One of two folding blades on a drone rotor that turns anticlockwise, seen from above. Datum: the blade's pivot, 41 mm from the rotor's axis.

- Pivot: upright steel bush, 8.02 diameter. The blade's root turns on it between two 22 mm washers that stand 12 mm apart.
- Rotor diameter 838 mm, so the tip is 378 mm from the pivot.
- Thrust for the pair: 61 N at 2,600 rpm in loaded hover, 110 N at 3,500 rpm.
- The bush and its supports are sized for an outward pull of 2.0 kN at 3,500 rpm.
- Lift also tips the blade upward on its bush.
- Outdoors, damp, folded by hand daily; blades are replaced when chipped, so they must be cheap.
- 400 a year, and as many of the opposite hand.

Cheap replacement and 400 a year justify a mould, and glass-filled nylon PA6-GF30 gives a tough blade in one shot, without inserts. The chord is 73 mm at its widest and about 28 mm near the tip, with the twist falling towards the tip.

The root is a 24 mm disc, 12 mm thick, with an 8.2 mm eye. A neck of nearly the same thickness leads into the blade. Nylon that thick would freeze with voids, so 1.6 mm slots core it: five from below along the neck, two curved ones from above in the root. They have 1 degree of draft and rounded floors.

The neck's slots run with the pull, so the ribs between them carry it. Lift tips the blade, which puts the pull on the eye's lower side, so the root's two slots stop 4 mm above its underside. Pressure at that edge is high for moist nylon and needs a spin test.

The part in build123d (millimetres):

```python
"""Anticlockwise blade."""

import math
from functools import cache
from build123d import *

BLADE_LENGTH = 378
ROOT_D = 24
ROOT_T = 12
ROOT_HOLE = 8.2
BLADE_ROWS = [(5, 10, -10, 0, 0, 11.3), (16, 13, -14, 0.5, -0.8, 11.5), (30, 16.5, -20.5, 2.5, -5.5, 9.5), (46, 21, -29.5, 4, -11.5, 7), (64, 24, -39.5, 5, -17, 5),
              (85, 25, -44, 5, -19.5, 5), (110, 24, -42, 5, -17, 4.8), (160, 21, -35.5, 4.5, -11, 4.4), (220, 19, -29.5, 4, -6, 3.8), (290, 16, -23, 3.5, -2.5, 3),
              (345, 13.5, -17.5, 3, -0.6, 2.4), (368, 12.5, -15.3, 2.8, 0, 2.2), (375, 11, -13.7, 2.6, 0.2, 2), (BLADE_LENGTH, 8, -10.5, 2.3, 0.5, 1.6)]
BLADE_EDGE, CAMBER_RISE = 0.8, 170  # from the root outward the upper side takes more of the thickness
NECK_SLOTS = [(11, (18, 2), (52, 2)), (6, (10, 2.8), (52, 0)), (1, (8, 3.5), (52, -2)), (-4, (9, 2.2), (48, -3.6)), (-9, (18, -1), (42, -4.6))]
ROOT_SLOT_R, ROOT_SLOT_ARC, ROOT_SLOT_FLOOR, CORING_W, CORING_DRAFT = 8, (50, 160), -2, 1.6, 1


def half_section(points, axis=Axis.Z):
    """The face to revolve about the axis, from (radius, place along the axis) corners."""
    corners = [(r, 0, a) if axis == Axis.Z else (a, r, 0) for r, a in points]
    return Face(Wire.make_polygon(corners))


def upper_share(x):
    return min(0.5 + max(x - ROOT_D / 2, 0) / CAMBER_RISE, 0.85)


def blade_section(x, lead_y, trail_y, lead_z, trail_z, thickness):
    """A flat-bottomed aerofoil between two narrow edge lands."""
    shares = [0.15 * k / 10 + 0.85 * (k / 10) ** 2 for k in range(11)]

    def skin(side, part_of_thickness):
        bulge = [2.6 * math.sqrt(s + 0.004) * (1 - s) - 0.164 * (1 - s) for s in shares]
        return [Vector(x, lead_y + (trail_y - lead_y) * s, lead_z + (trail_z - lead_z) * s + side * (BLADE_EDGE / 2 + part_of_thickness * (thickness - BLADE_EDGE) * b / 0.9))
                for s, b in zip(shares, bulge)]

    upper, lower = skin(1, upper_share(x)), skin(-1, 1 - upper_share(x))
    steps = list(range(len(shares)))
    return Wire([Edge.make_spline(upper, parameters=steps), Edge.make_line(upper[-1], lower[-1]),
                 Edge.make_spline(lower[::-1], parameters=steps), Edge.make_line(lower[0], upper[0])])


def drafted_disc(d, thickness, draft):
    return turned([(0, -thickness / 2), (d / 2 - draft, -thickness / 2), (d / 2, 0), (d / 2 - draft, thickness / 2), (0, thickness / 2)]).rotate(Axis.Z, 180)


def coring(plan, floor):
    """A drafted slot up from below; plan is its outline at z = 0, and floor the plane where it ends."""
    with BuildPart() as part:
        extrude(Pos(0, 0, -ROOT_T) * offset(plan, ROOT_T * math.tan(math.radians(CORING_DRAFT)), mode=Mode.PRIVATE), 1.5 * ROOT_T, dir=(0, 0, 1), taper=CORING_DRAFT)
        split(bisect_by=floor, keep=Keep.BOTTOM)
        fillet(part.faces().filter_by(floor).edges(), 0.4 * CORING_W)
    return part.part


def neck_slot(y, inner, outer):
    (x0, z0), (x1, z1) = inner, outer
    with BuildSketch() as plan:
        with Locations(((x0 + x1) / 2, y)):
            SlotCenterToCenter(x1 - x0, CORING_W)
    return coring(plan.sketch, Plane((x0, y, z0), z_dir=(z0 - z1, 0, x1 - x0)))


def neck_slots():
    return [neck_slot(*slot) for slot in NECK_SLOTS]


def root_slots():
    """One on each side of the eye, down from above."""
    with BuildSketch() as plan:
        SlotArc(Edge.make_circle(ROOT_SLOT_R, start_angle=ROOT_SLOT_ARC[0], end_angle=ROOT_SLOT_ARC[1]), CORING_W)
    slot = coring(plan.sketch, Plane.XY.offset(-ROOT_SLOT_FLOOR)).mirror(Plane.XY)
    return [slot, slot.mirror(Plane.XZ)]


@cache
def solid_blade():
    with BuildPart() as part:
        add(Solid.make_loft([blade_section(*row) for row in BLADE_ROWS]))
        add(drafted_disc(ROOT_D, ROOT_T, 0.3))
        Hole(ROOT_HOLE / 2)
    return part.part


@cache
def make_anticlockwise_blade():
    with BuildPart() as part:
        add(solid_blade())
        add(root_slots() + neck_slots(), mode=Mode.SUBTRACT)
    return part.part


def turned(points, axis=Axis.Z):
    return Solid.revolve(half_section(points, axis), 360, axis)


result = make_anticlockwise_blade()
```
